Two backup cells sit behind a steel panel and are changed from outside every few years. The window in front of them needs a removable cover.

All positions are from the window's centre.
- Window: 80 wide by 22 high.
- Threads in the panel: four M3 at (±38, ±17), through 4 mm of steel. The screws are 6 mm long and need about 3 mm of thread.
- A flat seal, 1 mm thick when squeezed, lies between cover and panel.
- Nearby: the panel's top edge 28 mm above, a socket 48 mm below, and screw heads 60 mm to each side.
- The cover must stay flat enough to press the seal between screws, withstand knocks, and be earthed through its screws.
- Dust, splashes and oil outside; 400 a year.

A flat plate is enough, since the seal does the sealing and the cells stay behind the panel. It measures 94 by 44 mm and overlaps the window by 7 mm at the ends and 11 mm above and below, well clear of the socket and screw heads.

Thickness follows from the screw: 6 mm less 1 mm of seal and 3 mm of thread leaves 2 mm. In steel, that is stiff enough to bridge the 76 mm between screws at light seal pressure. Moulded plastic would need a tool and could not carry the earth connection.

The outline, its 5 mm corners and four 3.4 mm holes are laser-cut from mild steel. The edges are tumbled because hands touch them. Powder coat keeps rust off, and the screw seats are masked so that the heads touch bare metal.

The model, in build123d:

```python
"""Battery hatch."""

from build123d import *

CLEAR = {3: 3.4, 4: 4.5, 5: 5.5, 6: 6.6, 8: 9}
HATCH = (94, 44)
HATCH_PITCH = (76, 34)


def corners(u, v, at=(0, 0)):
    return [(at[0] + j * u / 2, at[1] + k * v / 2) for j, k in ((1, 1), (-1, 1), (-1, -1), (1, -1))]


size = HATCH
screws_at = corners(*HATCH_PITCH)
thick = 2
window = None

with BuildPart() as p:
    with BuildSketch():
        RectangleRounded(*size, 5)
        with Locations(*screws_at):
            Circle(CLEAR[3] / 2, mode=Mode.SUBTRACT)
        if window:
            RectangleRounded(*window, 6, mode=Mode.SUBTRACT)
    extrude(amount=thick)

result = p.part
```
